In a therapy glove's pump unit, this part takes the glove's hose plug and joins it to three solenoid valves, a pressure sensor and a relief valve, at -60 to 110 kPa; 30,000 are needed a year. Measured from the centre of the plug's hole in the case's front face, the plug's nose reaches 11.7 mm in, 8.1 mm across as far as 6 mm and tapering from 7.2 mm at 7 mm to 7.1 mm at 11 mm, with an O-ring of 2 mm cord in a 4.1 mm groove at 9.2 mm and two lugs, 9.5 mm across and 2.4 mm wide, between 4.4 and 6 mm, which lock by an 80 degree turn. The valves' 6.5 x 3.5 mm tubes run to the rear 4.5, 20 and 35.5 mm to the right, the sensor's 3.9 mm nozzle points down 9.5 mm to the right, 15.5 mm in and 8.5 mm up, and the push-on relief valve has a 6.6 mm bore. Screw posts stand 9.5 and 26.5 mm to the right, 8.3 mm in, 1 mm below centre.

Five connections and a hose would need a chain of tees. I mould them as one ABS header, 7.4 mm across, lying 15.5 mm behind the front face, straight under the sensor. Three barbs point to the rear for the valves' tubes and a 3.9 mm nozzle points up at the sensor's, so a stub of tube joins them as the board comes down. The header's left end swells to 8.2 mm and grips the relief valve.

The hose socket has a 7.3 mm bore, which squeezes the O-ring by about 20%. In front of it the lugs enter through notches and turn in windows behind a 1.5 mm flange. At 110 kPa the plug is pushed out with 4.6 N, about 1.6 MPa on the lugs.

Two 2 mm ears take the screws, and a web ties the socket to the first, because tugs on the hose arrive there. Three slides form the header's bore, the socket and the ports.

The part in CadQuery (millimetres):

```python
"""Air socket. The hose's socket, on a header that joins the three solenoid valves, the sensor and the relief valve.

The origin is on the header's axis, 13 mm to the left of the plug hole's centre and 15.5 mm behind the case's front; X points right, Y to the rear and Z up.
"""

import math
import cadquery as cq

FINE_DRAFT = 0.6
AIR_D = 2  # passage of the barbs
BARB_D, BARB_CREST, BARB_TIP, BARB_CONE = 4.1, 4.8, 3.7, 2.5
HEADER_D = 7.4
HEADER_REACH = 11
NOSE_L = 11.7
SOCKET_BORE = 7.3
LOCK_D, LOCK_BORE, LOCK_WINDOW, LOCK_STOP, LOCK_TURN, LOCK_PLAY = 12, 8.3, (4.2, 6.2), 3.9, 80, 0.2
LOCK_LUG_D, LOCK_LUG_W, SEAL_AT = 9.5, 2.4, 7.2
UNIT_D = 115
SOCKET_X = 13
CLEAR = 3.3
POST_Y = 49.2
SOLENOID_X = {"vent": 17.5, "outlet": 33, "inlet": 48.5}
AIR_Y, AIR_BORE, AIR_LEFT, AIR_MOUTH, SOCKET_D = -42, 4.1, 2.5, -54.8, 10.4
EARS, EAR_T, EAR_W = [(22.5, -POST_Y), (39.5, -POST_Y)], 2, 7
RELIEF_BARB = 8.2
SENSOR_AT = (22.5, AIR_Y)
NOZZLE_D = 3.9
NOZZLE_L = 4.5


def tan(degrees):
    return math.tan(math.radians(degrees))


def barb(x, reach):
    """A solid hose barb from the header's axis to the rear."""
    return (
        cq.Workplane("XY", origin=(x, 0, 0))
        .polyline([
            (0, 0), (BARB_D / 2, 0), (BARB_D / 2, reach - BARB_CONE),
            (BARB_CREST / 2, reach - BARB_CONE), (BARB_TIP / 2, reach), (0, reach),
        ])
        .close()
        .revolve(360, (0, 0), (0, 1))
    )


def pin(d, length, base, direction, draft=FINE_DRAFT):
    """A drafted post or core pin from its base, d across at its tip."""
    return cq.Solid.makeCone(d / 2 + length * tan(draft), d / 2, length, cq.Vector(*base), cq.Vector(*direction))


def socket_radius(depth):
    """The socket's bore, so far behind the case's front."""
    return SOCKET_BORE / 2 - (depth - SEAL_AT) * tan(FINE_DRAFT)


AIR_BARBS = tuple(SOLENOID_X.values())
CASE_FRONT = -UNIT_D / 2 - AIR_Y
SOCKET_MOUTH = AIR_MOUTH + UNIT_D / 2  # depth behind the case's front
MOUTH_Y = CASE_FRONT + SOCKET_MOUTH


def lock_lugs(length, play=0):
    """The bayonet's two lugs, from the socket's mouth to the rear."""
    mouth = cq.Workplane("XZ", origin=(SOCKET_X, MOUTH_Y, 0))
    return (
        mouth.circle(LOCK_LUG_D / 2 + play).extrude(-length)
        .intersect(mouth.rect(2 * LOCK_LUG_D, LOCK_LUG_W + 2 * play).extrude(-length))
    )


def socket_bore():
    """With the notches by which the plug's lugs go in."""
    floor, header = NOSE_L + 0.5, -CASE_FRONT
    outline = [
        (0, SOCKET_MOUTH), (LOCK_BORE / 2 + 0.3, SOCKET_MOUTH), (LOCK_BORE / 2, SOCKET_MOUTH + 0.3),
        (LOCK_BORE / 2, LOCK_WINDOW[1]), (SOCKET_BORE / 2, SEAL_AT),
        (socket_radius(floor), floor), (AIR_D / 2, floor), (AIR_D / 2, header), (0, header),
    ]
    notches = lock_lugs(LOCK_WINDOW[1] - SOCKET_MOUTH, LOCK_PLAY).rotate(
        (SOCKET_X, 0, 0), (SOCKET_X, 1, 0), 90 - LOCK_TURN / 2
    )
    return (
        cq.Workplane("XY", origin=(SOCKET_X, CASE_FRONT, 0))
        .polyline(outline).close()
        .revolve(360, (0, 0), (0, 1))
        .union(notches)
    )


header_end = AIR_BARBS[-1] + 3.2
part = (
    cq.Workplane("XY")
    .polyline([
        (AIR_LEFT, 0), (AIR_LEFT, HEADER_D / 2), (AIR_LEFT + BARB_CONE, RELIEF_BARB / 2),
        (AIR_LEFT + BARB_CONE, HEADER_D / 2), (header_end, HEADER_D / 2), (header_end, 0),
    ])
    .close()
    .revolve(360, (0, 0), (1, 0))
)
part = part.union(
    cq.Workplane("XZ", origin=(SOCKET_X, -1.5, 0)).circle(SOCKET_D / 2).extrude(AIR_Y - AIR_MOUTH - 1.5)
)
part = part.union(
    cq.Workplane("XZ", origin=(SOCKET_X, MOUTH_Y, 0)).circle(LOCK_D / 2).extrude(-(SEAL_AT + 0.4 - SOCKET_MOUTH))
)
for x in AIR_BARBS:
    part = part.union(barb(x, HEADER_REACH))

nozzle_top = HEADER_D / 2 + NOZZLE_L
nozzle = cq.Workplane(obj=pin(NOZZLE_D, nozzle_top, (SENSOR_AT[0], 0, 0), (0, 0, 1)))
part = part.union(nozzle.edges(">Z").chamfer(0.4))

holes = [(x, y - AIR_Y) for x, y in EARS]
(x1, y1), (x2, y2) = holes
r = EAR_W / 2
ears = (
    cq.Workplane("XY")
    # a web from the socket to the first ear
    .moveTo(SOCKET_X, 0)
    .lineTo(SOCKET_X, y1 - r)
    .lineTo(x1, y1 - r)
    .tangentArcPoint((r, r))
    .lineTo(x1 + r, 0)
    .close()
    .moveTo(x2 - r, 0)
    .lineTo(x2 - r, y2)
    .tangentArcPoint((2 * r, 0))
    .lineTo(x2 + r, 0)
    .close()
    .pushPoints(holes)
    .circle(CLEAR / 2)
    .extrude(EAR_T / 2, both=True)
)
part = part.union(ears)

# the windows in which the lugs turn
part = part.cut(
    cq.Workplane("XY", origin=(SOCKET_X, CASE_FRONT + sum(LOCK_WINDOW) / 2, 0))
    .box(2 * LOCK_STOP, LOCK_WINDOW[1] - LOCK_WINDOW[0], 2 * LOCK_D)
)

part = part.cut(pin(AIR_BORE, AIR_BARBS[-1] + 1.5 - AIR_LEFT, (AIR_LEFT, 0, 0), (1, 0, 0)))
part = part.cut(socket_bore())
part = part.cut(pin(AIR_D, nozzle_top, (SENSOR_AT[0], 0, nozzle_top), (0, 0, -1)))
for x in AIR_BARBS:
    part = part.cut(pin(AIR_D, HEADER_REACH, (x, HEADER_REACH, 0), (0, -1, 0)))

result = part
```
